The middle wheel unit of a rover hangs under the foot of a swing arm, and this part closes the joint from above. Its datum is the middle of the tyre, seen from above. The foot is 28 mm long and 9 mm thick, centred 29.8 mm inward. From its top stand two tabs 4.5 mm wide and 3 mm high, 6.2 mm ahead of and behind the axle. Two M3 posts end level with the foot's top, 20.7 mm inward and 10.2 mm each side of the axle. Another suspension link swings past, its face 37.4 mm inward. The wheel's load pushes the posts toward the foot with about 15 N. Assembly is by hand; 4,000 a year are needed.

What limits this plate is the link that swings past its inner edge. The edge must lie beyond the foot's slots, which end 34.4 mm inward, yet stay clear of the link at 37.4 mm. I put it at 36 mm. This leaves 1.6 mm of wood behind the slots and 1.4 mm of air, enough for the sway of a loose wooden pivot.

The thin strip does little work. The wheel's load presses the tabs against the other ends of the slots, where the wood runs on to the posts.

The plate is 3 mm MDF, as thick as the tabs are high, so these end flush. It is laser-cut, 28 mm long like the foot, with corners rounded to 3 mm. Slots of 9.25 × 4.75 mm drop over the tabs by hand, and two 3.2 mm holes take the screws into the posts. At the outer side it stops 15.5 mm inward, 3.6 mm past the holes.

The part in build123d (millimetres):

```python
"""Link clamp."""

from build123d import *

PLATE, THIN, THICK = 4, 3, 9
FIT = 0.25
RUN = 0.1  # gap at each face of a pivot
M3_HOLE = 3.2
TRACK = 169
MIDDLE_POSTS = [(-20.7, -10.2), (-20.7, 10.2)]
FOOT_L, FOOT_TAB, FOOT_TAB_Y = 28, 4.5, 6.2
MOUNT_R = 3
LINK_CLAMP_OUT = -15.5
LINK_CLAMP_IN = -36  # passes the rocker by 1.4, more than the pivot's sway
BODY_W = 68
ROCKER_X = BODY_W / 2 + PLATE + RUN  # inner faces
BOGIE_X = ROCKER_X + THICK + THIN + RUN


def outline(*corners):
    """A face through corners (x, y) or (x, y, radius)."""
    with BuildSketch(mode=Mode.PRIVATE) as face:
        points = [c[:2] for c in corners]
        area = sum(a[0] * b[1] - b[0] * a[1] for a, b in zip(points, points[1:] + points[:1]))
        Polygon(*(points if area > 0 else points[::-1]), align=None)
        for corner in corners:
            if len(corner) > 2 and corner[2]:
                fillet(face.vertices().sort_by_distance((*corner[:2], 0))[0], corner[2])
    return face.sketch


def symmetric(*half, about="x"):
    """A face whose corners are mirrored about the x or y axis."""
    sx, sy = (1, -1) if about == "x" else (-1, 1)
    return outline(*half, *[(sx * c[0], sy * c[1], *c[2:]) for c in reversed(half)])


def foot_cuts():
    """Slots for the bogie's tabs and holes for the two posts."""
    with BuildSketch(mode=Mode.PRIVATE) as cuts:
        with Locations(*[(BOGIE_X + THICK / 2 - TRACK / 2, s * FOOT_TAB_Y) for s in (-1, 1)]):
            Rectangle(THICK + FIT, FOOT_TAB + FIT)
        with Locations(*MIDDLE_POSTS):
            Circle(M3_HOLE / 2)
    return cuts.sketch


with BuildPart() as clamp:
    with BuildSketch():
        add(symmetric((LINK_CLAMP_IN, FOOT_L / 2, MOUNT_R), (LINK_CLAMP_OUT, FOOT_L / 2, MOUNT_R)))
        add(foot_cuts(), mode=Mode.SUBTRACT)
    extrude(amount=THIN)

result = clamp.part
```
